This is the housing of a five-port air valve; a sliding spool inside connects the ports. Datum: middle of the length, on the spool axis; x along, y across, z up.

- Spool: 6.94 mm, in a 7 mm bore. Sealing rings 1 mm wide sit ±5.6 and ±8.4 from its middle, and lip seals 2 mm wide, at ±17.8, close the bore's ends. The middle moves from x = -1.5 to +1.5.
- At rest P feeds A, and B exhausts to S. Shifted, P feeds B, and A exhausts to R.
- G1/8 ports: A, B on top; R, P, S below.
- Neighbours 18 x 27 mm bolt on at x = ±21.25 with M2.5 screws, which reach 4.5 mm into the housing at -x and 3.6 mm at +x. At -x: (y, z) = ±(6.4, 8.6). At +x: (-3.9, 8.9), (6.25, -10.5).
- Supply air must leave the -x face at (-5.6, 9).
- M3 mounting: vertical at (x, y) = ±(15, -6.75), heads sunk; crosswise at x = ±7, z = -9.5.
- 8 bar, proof 12; 200,000 a year.

The ring positions set the inside. At the ends of travel the working rings stand at x = ±4.1 and ±9.9, so lands must lie there. I put ring chambers 3.4 mm wide between them, at 0, ±7 and ±12.8, with 1 in 2 ramps so that the rings are not cut. The lip seals sweep x = ±15.3 to ±20.3, so the bore stays plain there.

Extruded 6061-T6 bar gives the 18 x 27 section. It is bored, milled, and reamed last. From each port's floor a 3 x 8.2 mm slot is milled into its chamber, with round ends as the cutter leaves them.

Port floors stop 9.3 mm deep, 0.7 mm short of the bore, which limits the thread to 8 mm. R and S sit at x = ±14, set 0.2 mm aside, away from the vertical holes. About 0.5 mm of wall remains there beside the thread, and 0.3 mm at the chamfered mouth.

A 2 mm duct drilled at 18 degrees from the -x face reaches the inlet chamber.

CAD program (CadQuery, mm):

```python
"""Body."""

import cadquery as cq

BODY_L, BODY_W, BODY_H, EDGE_R = 42.5, 18, 27, 0.4
END, TOP = BODY_L / 2, BODY_H / 2
PORT_D = 9.73
PORT_DRILL = 8.8
PORT_MOUTH = 10.1
PORT_THREAD, PORT_DEPTH = 8, 9.3  # for studs up to 8 long, which is as deep as the spool bore allows
WORK_X, WORK_Y = 8, 1.5
EXHAUST_X, EXHAUST_Y = 14, 0.2  # set aside to clear the upright holes
BORE, RAMP_D, CHAMBER_W = 7, 7.6, 3.4  # ramps of 1 in 2 lead the rings onto the lands
WORK_CHAMBER, EXHAUST_CHAMBER, WORK_CHAMBER_D, EXHAUST_CHAMBER_D, INLET_CHAMBER_D = 7, 12.8, 9.6, 7.3, 11
CHAMBERS = [(-EXHAUST_CHAMBER, EXHAUST_CHAMBER_D), (-WORK_CHAMBER, WORK_CHAMBER_D), (0, INLET_CHAMBER_D),
            (WORK_CHAMBER, WORK_CHAMBER_D), (EXHAUST_CHAMBER, EXHAUST_CHAMBER_D)]
WINDOW_W, WINDOW_L, WINDOW_DEPTH = 3, 8.2, 12  # from each port's floor into its chamber
PORTS = {"A": (-WORK_X, WORK_Y, 1, -WORK_CHAMBER),  # x, y, top or bottom, its window's x
         "B": (WORK_X, -WORK_Y, 1, WORK_CHAMBER),
         "R": (-EXHAUST_X, -EXHAUST_Y, -1, -EXHAUST_CHAMBER),
         "P": (0, 0, -1, 0),
         "S": (EXHAUST_X, EXHAUST_Y, -1, EXHAUST_CHAMBER)}
MOUNT_D, MOUNT_MOUTH, COUNTERBORE_D, COUNTERBORE_DEPTH = 3.3, 3.8, 6.5, 3  # for M3 socket screws, ISO 4762
UPRIGHT_HOLES = [(15 * s, -6.75 * s) for s in (1, -1)]
CROSS_HOLES = [(7 * s, -9.5) for s in (1, -1)]
CAP_SCREWS = [(-3.9, 8.9), (6.25, -10.5)]  # the upper one is set in, so that its thread passes under the counterbore
PLATE_SCREWS = [(6.4 * s, 8.6 * s) for s in (1, -1)]  # the upper one passes under its counterbore
CAP_TAP = (2.5, 4.7, 2.05, 5.4)  # thread, depth, drill, depth: short of the upright hole and of port S
PLATE_TAPS = [(2.5, 6.1, 2.05, 6.8), (2.5, 5.2, 2.05, 5.9)]  # into the upright hole, and short of port R
DUCT_Y, DUCT_Z, FEED_D, FEED_L, FEED_SLOPE = -5.6, 9, 2, 23, 18  # pilot air from the inlet chamber
TO_CAP, TO_COIL = 90, -90  # turns about y: where a piece's z points


def turned(section):
    """A round shape from its half section, given as (diameter, z)."""
    points = [(d / 2, z) for d, z in dict.fromkeys(section)]
    return cq.Workplane("XZ").polyline(points).close().revolve(360, (0, 0, 0), (0, 1, 0))


def groove(d, root, z, width):
    """The four corners of a groove in a half section."""
    return [(d, z - width / 2), (root, z - width / 2), (root, z + width / 2), (d, z + width / 2)]


def drilled(d, depth):
    """A blind hole below z = 0, with the drill's point."""
    return turned([(0, d / 4), (d, d / 4), (d, -depth), (0, -depth - 0.3 * d)])


def tapped(d, length, drill, depth):
    return turned([(0, 0), (d, 0), (d, -length), (drill, -length), (drill, -depth), (0, -depth - 0.3 * drill)])


def tilted(piece, angle):
    """The piece turned about the y axis."""
    return piece.rotate((0, 0, 0), (0, 1, 0), angle)


bore = [(0, -END), (RAMP_D, -END), (BORE, RAMP_D - BORE - END)]
for x, d in CHAMBERS:
    rim = min(d, RAMP_D)
    reach = CHAMBER_W / 2 + rim - BORE
    bore += [(BORE, x - reach), *groove(rim, d, x, CHAMBER_W), (BORE, x + reach)]
bore += [(BORE, END + BORE - RAMP_D), (RAMP_D, END), (0, END)]
port = turned([(0, 0), (PORT_MOUTH, 0), (PORT_D, (PORT_D - PORT_MOUTH) / 2), (PORT_D, -PORT_THREAD),
               (PORT_DRILL, -PORT_THREAD), (PORT_DRILL, -PORT_DEPTH), (0, -PORT_DEPTH)])

body = cq.Workplane("XY").box(BODY_L, BODY_W, BODY_H).edges("|X").fillet(EDGE_R)
body = body.cut(tilted(turned(bore), TO_CAP))

for x, y, side, window_x in PORTS.values():
    body = body.cut(port.rotate((0, 0, 0), (1, 0, 0), 90 - 90 * side).translate((x, y, side * TOP)))
    window = (
        cq.Workplane("XY", origin=(window_x, y, side * TOP))
        .slot2D(WINDOW_L, WINDOW_W, 90)
        .extrude(-side * WINDOW_DEPTH)
    )
    body = body.cut(window)

body = (
    body.copyWorkplane(cq.Workplane("XY", origin=(0, 0, TOP)))
    .pushPoints(UPRIGHT_HOLES)
    .circle(COUNTERBORE_D / 2)
    .cutBlind(-COUNTERBORE_DEPTH)
    .copyWorkplane(cq.Workplane("XY", origin=(0, 0, TOP - COUNTERBORE_DEPTH)))
    .pushPoints(UPRIGHT_HOLES)
    .cskHole(MOUNT_D, MOUNT_MOUTH, 90)
    .copyWorkplane(cq.Workplane("XZ", origin=(0, -BODY_W / 2, 0)))
    .pushPoints(CROSS_HOLES)
    .hole(MOUNT_D)
)

for y, z in CAP_SCREWS:
    body = body.cut(tilted(tapped(*CAP_TAP), TO_CAP).translate((END, y, z)))
for (y, z), tap in zip(PLATE_SCREWS, PLATE_TAPS):
    body = body.cut(tilted(tapped(*tap), TO_COIL).translate((-END, y, z)))
body = body.cut(tilted(drilled(FEED_D, FEED_L), TO_COIL + FEED_SLOPE).translate((-END, DUCT_Y, DUCT_Z)))

result = body
```
